The lower front cover of a running robot's trunk keeps hands and dust off the electronics and comes off for service; 100 are needed a year, and the shop cannot make one larger than 170 x 170 x 300 mm. With x forward and z up from the waist joint, its given outer surface is 240 mm wide and reaches x 125 at z 150, and 262 mm and x 130 at z 260; it ends at x −8 against the rear cover, at z 262 where two upper sections are bonded on, and below at a belly seam running from z 124 at x 45 to z 104 at x 100. It is held to frame plates at y ±91.4 by M3 threads at x 10, z 150, and carries flat armhole panels at y ±118 that reach down to z 230, while hot resistors inside come forward to x 99.

A doubly curved shell at 100 a year does not pay for a mould, so it is printed in PA12 powder, smoothed and painted. The piece measures about 262 x 163 x 138 mm, which fits the shop's limit. It is bonded to the upper sections and filled before painting, so the joint does not show.

The wall is 2.4 mm. At z 150 the skin stands 26 mm outside the frame plates. An 11 mm boss bridges that gap on each side, so the screw clamps the cover hard on the frame and does not bend the skin. The screw's head sits deep inside, 2.5 mm from the frame, and the key goes in through a 6.6 mm hole.

At the armholes the skin steps in to a flat floor at y ±118, which gives the panels a face to be bonded to. The front wall stays more than 12 mm clear of the resistors, also at their outer corners. The edges toward the rear cover and the belly are set back by 0.2 mm.

CAD program (FreeCAD, mm):

```python
"""Chest."""

import math
import FreeCAD as App
import Part
from FreeCAD import Vector

TORSO = [(2, -60, 60, -60, 60, 2), (20, -76, 86, -80, 80, 2.4), (45, -100, 116, -106, 106, 3), (75, -120, 122, -116, 116, 3.5), (150, -122, 125, -120, 120, 3.5),
         (260, -122, 130, -131, 131, 3.1), (330, -116, 115, -137, 137, 2.7), (385, -102, 85, -138, 138, 2.5), (425, -86, 54, -128, 128, 2.3), (447, -76, 43, -100, 100, 2.2), (460, -67, 30, -58, 58, 2.2)]
ARMHOLE = [(-12, 428), (28, 411), (46, 362), (45, 305), (30, 255), (0, 230), (-38, 256), (-62, 310), (-66, 365), (-50, 411)]
BELLY_EDGE = [(140, 96), (100, 104), (45, 124), (-45, 124), (-92, 102), (-140, 98)]
Y = Vector(0, 1, 0)


def section(z, x0, x1, y0, y1, n):
    """A closed superellipse at height z."""
    power = lambda v: math.copysign(abs(v) ** (2 / n), v)
    turns = [math.pi + 0.1 + k * math.pi / 360 for k in range(721)]
    fine = [((x0 + x1 + (x1 - x0) * power(math.cos(t))) / 2, (y0 + y1 + (y1 - y0) * power(math.sin(t))) / 2, z) for t in turns]
    run = [0]
    for a, b in zip(fine, fine[1:]):
        run.append(run[-1] + math.dist(a, b))
    points, i = [], 0
    for k in range(28):
        s = run[-1] * k / 28
        while run[i + 1] <= s:
            i += 1
        a, b = Vector(*fine[i]), Vector(*fine[i + 1])
        points.append(a + (b - a) * ((s - run[i]) / (run[i + 1] - run[i])))
    spline = Part.BSplineCurve()
    spline.interpolate(Points=points, PeriodicFlag=True, Parameters=[float(k) for k in range(29)])
    return Part.Wire([spline.toShape()])


def even(rows, count):
    """Rows at even steps, on curves that pass through the given ones and never overshoot them."""
    steps = [math.hypot(b[0] - a[0], max(abs(v - u) for u, v in zip(a[1:5], b[1:5]))) for a, b in zip(rows, rows[1:])]
    rates = [[(v - u) / h for u, v in zip(a, b)] for a, b, h in zip(rows, rows[1:], steps)]
    slopes = [rates[0], *([2 * p * q / (p + q) if p * q > 0 else 0 for p, q in zip(a, b)] for a, b in zip(rates, rates[1:])), rates[-1]]
    out = []
    for i in range(count):
        s, k = i * sum(steps) / (count - 1), 0
        while k < len(steps) - 1 and s > steps[k]:
            s, k = s - steps[k], k + 1
        t, h = s / steps[k], steps[k]
        out.append([(1 + 2 * t) * (1 - t) ** 2 * a + t * (1 - t) ** 2 * h * p + t * t * (3 - 2 * t) * b + t * t * (t - 1) * h * q
                    for a, b, p, q in zip(rows[k], rows[k + 1], slopes[k], slopes[k + 1])])
    return out


def inset(rows, wall):
    """The rows of the room behind a wall. It stops short of both ends."""
    fine, out = even(rows, 400), []
    low, high = rows[0][0] + 1.3 * wall, rows[-1][0] - 1.3 * wall
    for r in fine:
        if low - 1e-6 <= r[0] <= high + 1e-6:
            near = [(q, math.sqrt(wall ** 2 - (q[0] - r[0]) ** 2)) for q in fine if abs(q[0] - r[0]) < wall]
            out.append([r[0], *(max(q[i] + w for q, w in near) if i % 2 else min(q[i] - w for q, w in near) for i in range(1, 5)), r[5]])
    return out


def body(rows, wall=0):
    """A smooth solid through the rows; with a wall, the room inside it."""
    sections = [section(*r) for r in even(inset(rows, wall) if wall else rows, 2 * len(rows) + 6)]
    return Part.makeLoft(sections, True, False, False, 8)


def curve(points, y, grow=0):
    """A smooth closed outline at y through anticlockwise (x, z) points, moved outward by grow."""
    moved = []
    for (ax, az), (px, pz), (bx, bz) in zip(points[-1:] + points[:-1], points, points[1:] + points[:1]):
        size = math.hypot(bx - ax, bz - az)
        moved.append(Vector(px + (bz - az) / size * grow, y, pz - (bx - ax) / size * grow))
    spline = Part.BSplineCurve()
    spline.interpolate(Points=moved, PeriodicFlag=True)
    return Part.Face(Part.Wire([spline.toShape()]))


CLEARANCE = 3.2  # ISO 273 fine
HEAD_D = 5.5  # ISO 4762

BIG_WALL, GAP = 2.4, 0.2  # large covers, and half a seam
PLATE = 6.35
FRAME_Y = 85  # inside of the side plates
TORSO_SPLIT, ARMHOLE_Y = -8, 118
FLANK_X, FLANK_Z, FLANK_GRIP = 10, 150, 2.5
CHEST_BOND_Z = 262


def below_belly_edge(shift):
    points = [Vector(x, -150, z + shift) for x, z in BELLY_EDGE] + [Vector(-140, -150, -10), Vector(140, -150, -10)]
    return Part.Face(Part.makePolygon(points + points[:1])).extrude(Y * 300)


def armholes(grow):
    return [curve(ARMHOLE[::-1], (ARMHOLE_Y - grow) * side, grow).extrude(Y * (40 * side)) for side in (1, -1)]


def flank_rods(d, z0, z1):
    """Rods on the axes of the flank screws; z counts outward from the face under the head."""
    seat = FRAME_Y + PLATE + FLANK_GRIP
    return [Part.makeCylinder(d / 2, z1 - z0, Vector(FLANK_X, (seat + z0) * side, FLANK_Z), Y * side) for side in (1, -1)]


x0 = TORSO_SPLIT + GAP
cover = body(TORSO).common(Part.makeBox(150 - x0, 300, CHEST_BOND_Z, Vector(x0, -150, 0)))
cover = cover.cut(below_belly_edge(GAP))
for armhole in armholes(0):
    cover = cover.cut(armhole)

# the room, leaving a boss from the wall to the frame round each screw
room = body(TORSO, BIG_WALL)
for tool in armholes(BIG_WALL) + flank_rods(11, -FLANK_GRIP, 40):
    room = room.cut(tool)
cover = cover.cut(room)

# clearance holes for the screws, counterbored above the face under the head
play = 0.3
for hole in flank_rods(HEAD_D + 0.5 + 2 * play, 0, 40) + flank_rods(CLEARANCE + play, -FLANK_GRIP - 0.5, 0):
    cover = cover.cut(hole)

result = cover
Part.show(result)
```
